A battery cell's pole passes through its metal lid, and this part must insulate the two, lock them together and keep a rubber seal squeezed. With the lid's top as z = 0 and the pole's axis as centre: the lid is 3 mm thick, with an 18 mm hole and four notches of 3 mm diameter centred on its edge at 45°, 135°, 225° and 315°. The 16 mm pole has a groove 14 mm across from z = 0 to 2, a knurl below it, its end at z = 3.15 and a flange 28 mm across with its upper face at z = -4.6. The seal fills the space between flange and lid outside a 23 mm circle. A terminal plate is welded on the pole's end, and a film window of 21.5 x 28 mm surrounds the part. Loads are 1,000 N along the pole either way and 6 N m about it. 2,000,000 a year.

A ready-made ring in one piece could not enter the groove and grip both sides of the lid, so I mould the part in place round pole and lid. PPS-GF40 stays stiff beside the terminal weld and under the seal's lasting push.

Below the lid, a rim 23 mm across and 1.6 mm high fixes the seal's height. A 1,000 N pull presses it on about 146 mm² of lid: 7 MPa. A push bears on the key in the groove, 47 mm², at 21 MPa.

The plastic filling the four notches stops rotation. At 6 N m each key carries 154 N on 4.5 mm², or 34 MPa. The wall between pole and lid is 1 mm.

Above the lid, a plate 20.5 x 27 x 1.4 mm covers hole and notches and leaves 0.5 mm to the film. A boss 19 x 21 mm rises to 2.8 mm, 0.35 mm below the pole's end, so the terminal seats on metal. Outer walls have 1° of draft.

The part in build123d (millimetres):

```python
"""Pole collar."""

from build123d import *

HEIGHT = 204.5
POLE_TOP = 207.2
WRAP_T = 0.15
PATCH_T = 0.3
LID_T = 3
LID_TOP = HEIGHT - PATCH_T - WRAP_T
LID_Z = LID_TOP - LID_T
POLE_HOLE, KEY_D = 18, 3  # notches round the hole key each collar to the lid
KEY_RING = (POLE_HOLE / 2, 4, 45)
POLE_D = 16  # the format's welding face
FLANGE_D, FLANGE_T = 28, 2
GROOVE_D, GROOVE_Z, GROOVE_H = 14, LID_T, 2  # locks the pole in its collar
POLE_H = POLE_TOP - LID_Z
SEAL_BORE = 23
SEAL_T = 1.6
COLLAR_W, COLLAR_L, COLLAR_T, COLLAR_R = 20.5, 27, 1.4, 2.5
BOSS_W, BOSS_L, BOSS_H = 19, 21, 2.8
DRAFT, BLEND_R = 1, 0.3


def pole_hole():
    with BuildSketch() as hole:
        Circle(POLE_HOLE / 2)
        with PolarLocations(*KEY_RING):
            Circle(KEY_D / 2)
    return hole.sketch


def make_positive_pole():
    # z = 0 is the lid's underside; the knurl below the groove, which takes the nut's torque, is drawn plain
    with BuildPart() as pole:
        with BuildSketch(Plane.XY.offset(-SEAL_T)):
            Circle(FLANGE_D / 2)
        extrude(amount=-FLANGE_T)
        with BuildSketch(Plane.XY.offset(-SEAL_T)):
            Circle(POLE_D / 2)
        extrude(amount=SEAL_T + POLE_H)
        with BuildSketch(Plane.XY.offset(GROOVE_Z)):
            Circle(POLE_D / 2)
            Circle(GROOVE_D / 2, mode=Mode.SUBTRACT)
        extrude(amount=GROOVE_H, mode=Mode.SUBTRACT)
    return pole.part


# z = 0 is the lid's top; the collar grips the lid from both sides, and its lower rim keeps the seal's squeeze
with BuildPart() as collar:
    with BuildSketch():
        RectangleRounded(COLLAR_W, COLLAR_L, COLLAR_R)
    extrude(amount=COLLAR_T, taper=DRAFT)
    with BuildSketch():
        RectangleRounded(BOSS_W, BOSS_L, COLLAR_R)
    extrude(amount=BOSS_H, taper=DRAFT)
    fillet(collar.edges().filter_by(Plane.XY).filter_by_position(Axis.Z, BLEND_R, HEIGHT), BLEND_R)
    extrude(pole_hole(), amount=-LID_T)
    with BuildSketch(Plane.XY.offset(-LID_T)):
        Circle(SEAL_BORE / 2)
    extrude(amount=-SEAL_T)
    Hole(GROOVE_D / 2)
    add(Pos(0, 0, -LID_T) * make_positive_pole(), mode=Mode.SUBTRACT)

result = collar.part
```
